The cutter is a unit of its own, bolted under the felling head's body. You design the flange on top of the cutter's frame. Measure from the cutter's pivot axis, rearwards and to each side.

- **Above:** the body's flat 12 mm base, held by six M16 bolts from above, with 3.4 mm washers. They stand 50 mm back and 85 mm out, 165 back and 30 out, 265 back and 30 out, on both sides.
- **Pivot boss:** an 80 mm spigot rises through the flange into the base. Its 100 mm shoulder supports the flange.
- **Below:** two 12 mm ribs, 100 mm apart inside, running from 22 mm ahead to 290 mm back.

When the driver presses the cutter against the ground, the joint takes up to 4 kNm of tipping. One per head, 150 a year.

Nuts under the flange would be hard to reach between the ribs, so the bolts screw into the flange itself. I make it 20 mm thick, which gives M16 1.25 diameters of thread. A 35 mm bolt then ends just inside the underside.

4 kNm tipping the front open hangs on the front pair, about 245 mm from the rear edge. That is 8 kN a bolt, or 52 MPa.

It is laser-cut from S355. The 80.4 mm hole slips over the boss's spigot, which also centres the body. The outline follows the loads: a 67 mm radius round the boss, 24 mm round the front bolts, then a hollow waist and a tail 144 mm wide over the ribs.

All welds are on the underside, so the body sits flat. The threads are tapped after welding. The plate is too long for the tumbler, so its edges are broken on the mill.

CAD program (CadQuery, mm):

```python
"""Frame mount. x points forward, and the cutter's pivot axis stands at x = 330, y = 0; the underside is z = 0."""

from math import acos, atan2, cos, degrees, dist, radians, sin
import cadquery as cq


def polar(radius, angle, about=(0, 0)):
    return about[0] + radius * cos(radians(angle)), about[1] + radius * sin(radians(angle))


def heading(a, b):
    return degrees(atan2(b[1] - a[1], b[0] - a[0]))


def both(half):
    """A whole outline from its near half."""
    return [*half, *[(p[0], -p[1], *p[2:]) for p in half[::-1] if p[1]]]


WELD_GAP = 0.4  # on the diameter, round a boss in its plate; most welds are MAG fillets
CUTTER_BOLTS = [(x, side * y) for x, y in ((280, 85), (165, 30), (65, 30)) for side in (-1, 1)]
CUTTER_X = 330
MOUNT_T = 20
BOSS_PILOT = 80
FRAME_MOUNT = both([(46, -62, 10), (215, -102, -30), (*CUTTER_BOLTS[0], 24), (CUTTER_X, 0, 67)])


def outline(rounds):
    """A closed outline of straight lines that touch each round in turn."""
    rounds = [(p[:2], p[2]) for p in rounds]
    sides = [heading(a, b) - degrees(acos((ra - rb) / dist(a, b))) for (a, ra), (b, rb) in zip(rounds, rounds[1:] + rounds[:1])]
    centre, r = rounds[0]
    wire = cq.Workplane("XY").moveTo(*polar(r, sides[-1], centre))
    for i, (centre, r) in enumerate(rounds):
        if i:
            wire = wire.lineTo(*polar(r, sides[i - 1], centre))
        sweep = (sides[i] - sides[i - 1]) % 360 - 360 * (r < 0)
        wire = wire.threePointArc(polar(r, sides[i - 1] + sweep / 2, centre), polar(r, sides[i], centre))
    return wire.close()


result = (
    outline(FRAME_MOUNT)
    .moveTo(CUTTER_X, 0)
    .circle((BOSS_PILOT + WELD_GAP) / 2)
    .pushPoints(CUTTER_BOLTS)
    .circle(16 / 2)
    .extrude(MOUNT_T)
)
```
